A patrol robot's two castors hang on a beam that rocks about a lengthwise pin. This upright wall carries the pin's rear end and ties the frame's sides together. Heights are from the floor, widths from the centre plane.
- Pin: 19.95 mm, at height 185, put in from the front. A second wall 70 mm ahead holds its other end, and the two holes must line up.
- Load at the pin: 1.5 kN upward, shocks included.
- Side plates: 10 mm thick, inner faces at ±195, each with an upright slot of 10.2 × 40.2 mm centred at height 240.
- Electronics shelf: 8 mm thick, top at height 308, with two tabs 40 mm wide and 10 mm long, centred at ±70, that enter this wall.
- Below, the beam's top lies at height 155 and rocks 3° either way, until a rubber buffer on it, 15 mm high, meets a side plate's lower edge at height 180.7.
- Dry halls; 100 a year.

The slots settle the thickness: 10 mm S235 plate, laser cut, with a 40 mm tab on each end, so the frame locates itself for welding. Over 20 × 10 mm the pin presses with only 7.5 MPa.

The lower edge runs at height 180.7, clear of the beam, which rises to about 165 at the sides when it rocks. A 20 mm hole at 185 would break through that edge. So the wall drops locally to 163, which leaves 12 mm of steel under the hole and 8 mm over the level beam.

The pin's hole is made after welding, because weld shrinkage would pull it out of line with the wall ahead. A 0.5 mm lead-in on the front face guides the pin. Two notches, 40.2 mm wide and 8 mm deep, take the shelf's tabs flush with the top. Two 60 mm windows save about half a kilogram.

CAD program (build123d, mm):

```python
"""Rocker wall, drawn lying flat: x is the width from the centre plane, y the height above the floor, and z = 0 the front face."""

import math
from build123d import *

LEAD = 0.5  # lead-in chamfer


def pair(half, middle=0):
    return (middle - half, middle + half)


FRAME_Y = 205
SIDE_T = 10
WALL_T = 8
INSIDE_Y = FRAME_Y - SIDE_T
WALL_TOP = 308
WALL_WINDOWS = [(y, 250, 60, 60) for y in pair(92)]
TAB, TAB_PLAY = 40, 0.2  # tabs in slots and notches locate the plates for welding
WALL_TABS = [240]
SHELF_TABS = pair(70)
CASTOR_H = 145
ROCKER_Z = 185
ROCKER_SWING = 3
PIN_D = 20
BEAM_TOP = CASTOR_H + SIDE_T
BUFFER_H = 15
STOP_Z = round(BEAM_TOP + BUFFER_H + FRAME_Y * math.tan(math.radians(ROCKER_SWING)), 1)
ON_FLOOR = (Align.CENTER, Align.CENTER, Align.MIN)


def holes(diameter, spots):
    with Locations(*spots):
        Circle(diameter / 2, mode=Mode.SUBTRACT)


def panel(xs, ys, radius=0, mode=Mode.ADD):
    """A rectangle between two x and two y."""
    size = (abs(xs[1] - xs[0]), abs(ys[1] - ys[0]))
    with Locations((sum(xs) / 2, sum(ys) / 2)):
        RectangleRounded(*size, radius, mode=mode) if radius else Rectangle(*size, mode=mode)


def window(x, y, width, height, radius):
    panel(pair(width / 2, x), pair(height / 2, y), radius, Mode.SUBTRACT)


def wall_tabs(heights):
    for z in heights:
        panel(pair(FRAME_Y), pair(TAB / 2, z))


def shelf_notches():
    for y in SHELF_TABS:
        window(y, WALL_TOP, TAB + TAB_PLAY, 2 * WALL_T, 0)


def pin_wall():
    """The outline of a wall that carries the rocker's pin."""
    panel(pair(INSIDE_Y), (STOP_Z, WALL_TOP))
    Polygon((-50, STOP_Z), (-20, ROCKER_Z - 22), (20, ROCKER_Z - 22), (50, STOP_Z), align=None)
    wall_tabs(WALL_TABS)
    for spot in WALL_WINDOWS:
        window(*spot, 15)
    holes(PIN_D, [(0, ROCKER_Z)])


def pin_lead_in():
    with Locations((0, ROCKER_Z)):
        Cone(PIN_D / 2 + LEAD, PIN_D / 2, LEAD, align=ON_FLOOR, mode=Mode.SUBTRACT)


with BuildPart() as part:
    with BuildSketch():
        pin_wall()
        shelf_notches()
    extrude(amount=SIDE_T)
    pin_lead_in()

result = part.part
```
